- Holds the motor end of a rope conduit in line with its drum, and a sensor that watches the drum.
- Datum: the plate's top face, below the rope's line. The rope runs 22 mm above it, tangent to a drum whose axis is 66 mm away and 24.5 mm to the side.
- Conduit end: steel ferrule, 9 x 12 mm, with a crimped waist 3 to 9 mm from its closed end; the rope is 3 mm.
- The conduit pushes toward the drum with up to 2.35 kN.
- Sensor: M8 x 1, 50 mm long, pointing at the drum's axis, 32.5 mm up, its face 1 mm off the 74 mm rim.
- The plate is 10 mm thick and can be tapped. Neighbouring drums are 105 mm away.
- Six a year.

One block can hold both conduit and sensor, so their places come from milling and not from brackets. I make it 24 x 52 x 41 mm in 6061-T6.

The ferrule sits 10 mm deep in a 9.1 mm bore, against a shoulder round a 5 mm rope hole. The shoulder takes the thrust; an M4 set screw from above only drops into the waist, so the ferrule cannot slip back out. The screw's hole is opened to 4.5 mm for its first 8 mm, to keep the thread short.

Two M6 screws stand 11 mm either side of the rope, so the push does not twist the block. Tipping over the front edge gives 2,350 N x 22 mm = 52 Nm; 12 mm from that edge, each screw takes 2.2 kN. With 9 kN of preload each, friction alone holds about 2.7 kN.

The sensor screws into a through thread 24.5 mm to the side, and its gap is set by turning.

The model, in CadQuery:

```python
"""Conduit anchor."""

import cadquery as cq

ROPE_D = 3
LEAD_IN = 0.4
FERRULE = (9, 12)
CRIMP = (3, 9)
STAND_T = 10
HUB_Z = 12
HUB_FLANGE = (58, 8)
LINING_T = 3
DRUM_D = 46
DRUM_FLANGE_T = (4, 5)
DRUM_H = 22
SENSOR = (8, 1, 50)
ANCHOR = (24, 52, 41)
ANCHOR_Y = -8
ANCHOR_R = 3
ANCHOR_SCREW_Y = 11
ANCHOR_ROPE_Z, ANCHOR_BORE, ANCHOR_SEAT, ANCHOR_LOCK_WAY = 22, 5, 10, 8
CLEARANCE = {2: 2.4, 3: 3.4, 4: 4.5, 5: 5.5, 6: 6.6, 8: 9}
DRILL_POINT = 0.3  # of its diameter, at 118 degrees
DRUM_R = (DRUM_D + ROPE_D) / 2
DRUM_Z = HUB_Z + HUB_FLANGE[1] + LINING_T
SENSOR_Z = DRUM_Z + DRUM_H - DRUM_FLANGE_T[1] / 2 - STAND_T  # over the plate

ANCHOR_FIT = FERRULE[0] + 0.1
ANCHOR_LOCK_X = ANCHOR[0] / 2 - ANCHOR_SEAT + sum(CRIMP) / 2  # the set screw bears in the ferrule's waist

lock_way = (
    cq.Workplane("XZ", origin=(ANCHOR_LOCK_X, 0, ANCHOR[2]))
    .polyline([
        (0, 0),
        (0, -ANCHOR_LOCK_WAY - DRILL_POINT * CLEARANCE[4]),
        (CLEARANCE[4] / 2, -ANCHOR_LOCK_WAY),
        (CLEARANCE[4] / 2, 0),
    ])
    .close()
    .revolve(360, (0, 0, 0), (0, 1, 0))
)

anchor = (
    cq.Workplane("XY", origin=(0, ANCHOR_Y, 0))
    .box(*ANCHOR, centered=(True, True, False))
    .edges("|Z").fillet(ANCHOR_R)
    .faces(">Z").workplane(origin=(0, 0, 0))
    .pushPoints([(0, -ANCHOR_SCREW_Y), (0, ANCHOR_SCREW_Y)])
    .hole(CLEARANCE[6])
    .faces(">X").workplane(origin=(0, 0, ANCHOR_ROPE_Z))
    .cboreHole(ANCHOR_BORE, ANCHOR_FIT, ANCHOR_SEAT)
    .faces(">X").edges("%CIRCLE").chamfer(LEAD_IN)
    .faces(">Z").workplane(origin=(ANCHOR_LOCK_X, 0, 0))
    .hole(4, ANCHOR[2] - ANCHOR_ROPE_Z)
    .cut(lock_way)
    .faces(">X").workplane(origin=(0, -DRUM_R, SENSOR_Z))
    .hole(SENSOR[0])  # M8 x 1
)

result = anchor
```
